- Holds one track gearmotor crosswise on top of a mower's chassis.
- Datum: the top of the chassis side tube, which is 40 wide, and the motor's flange face, 6 mm inboard of the tube's outer side.
- Motor axis: 59 above the tube.
- Motor flange: 112 square and 12 thick, inboard of its face, with four M8 threads on a 92 × 92 square. A gear housing of 100 diameter runs outboard from the face.
- Load: 1,800 N downward at the sprocket, 78 outboard of the flange face, with 104 N m of torque.
- Room: 160 along the tube, 140 above it.
- The frame is steel, welded and coated. It works in mud and rain.
- 800 a year, two per machine.

The overhung sprocket bends the mount with 1,800 × 78 = 140 N m. A flat 4 mm plate, pierced for the gear housing, would have a section modulus of only 111 mm³ and would fold. The plate is therefore a channel, laser-cut from S235 and bent twice.

Its legs run 30 mm inboard of the flange face and stand on the tube. With them the weakest section, level with the motor's axis, has about 2,100 mm³ and sees 66 MPa.

The channel is 142 wide, which leaves 11 mm between each leg and the motor flange. At 120 high it covers the flange, whose top is at 115. The bore is 100.5, so the gear housing locates the motor, and the four bolt holes are 9 mm, for M8. The foot is a plain cut edge, welded to the tube.

The model, in CadQuery:

```python
"""Motor mount. A channel that stands on z = 0; its web's inner face is x = 0."""

import cadquery as cq

SIDES = (1, -1)  # either side of the motor's axis, along the tube and upright
CLEAR = {3: 3.4, 4: 4.5, 5: 5.5, 6: 6.6, 8: 9, 10: 11, 16: 17.5}  # clearance holes, ISO 273
DRIVE_Z = 324
MOTOR_D = 100
MOTOR_BOLTS = 92
MOUNT_T, MOUNT_W, MOUNT_LEG, MOUNT_H = 4, 142, 34, 120
CHASSIS_Z = 265

MOTOR_HOLES = [(x * MOTOR_BOLTS / 2, y * MOTOR_BOLTS / 2) for x in SIDES for y in SIDES]

# the folded sheet's inside radius is its thickness
inside = (
    cq.Workplane("XY", origin=(MOUNT_T - MOUNT_LEG, 0, 0))
    .box(MOUNT_LEG - MOUNT_T, MOUNT_W - 2 * MOUNT_T, MOUNT_H, centered=(False, True, False))
    .edges("|Z and >X")
    .fillet(MOUNT_T)
)
holes = (
    cq.Workplane("YZ", origin=(0, 0, DRIVE_Z - CHASSIS_Z))
    .circle(MOTOR_D / 2 + 0.25)
    .pushPoints(MOTOR_HOLES)
    .circle(CLEAR[8] / 2)
    .extrude(MOUNT_T)
)
mount = (
    cq.Workplane("XY", origin=(MOUNT_T - MOUNT_LEG, 0, 0))
    .box(MOUNT_LEG, MOUNT_W, MOUNT_H, centered=(False, True, False))
    .edges("|Z and >X")
    .fillet(2 * MOUNT_T)
    .cut(inside)
    .cut(holes)
)

result = mount
```
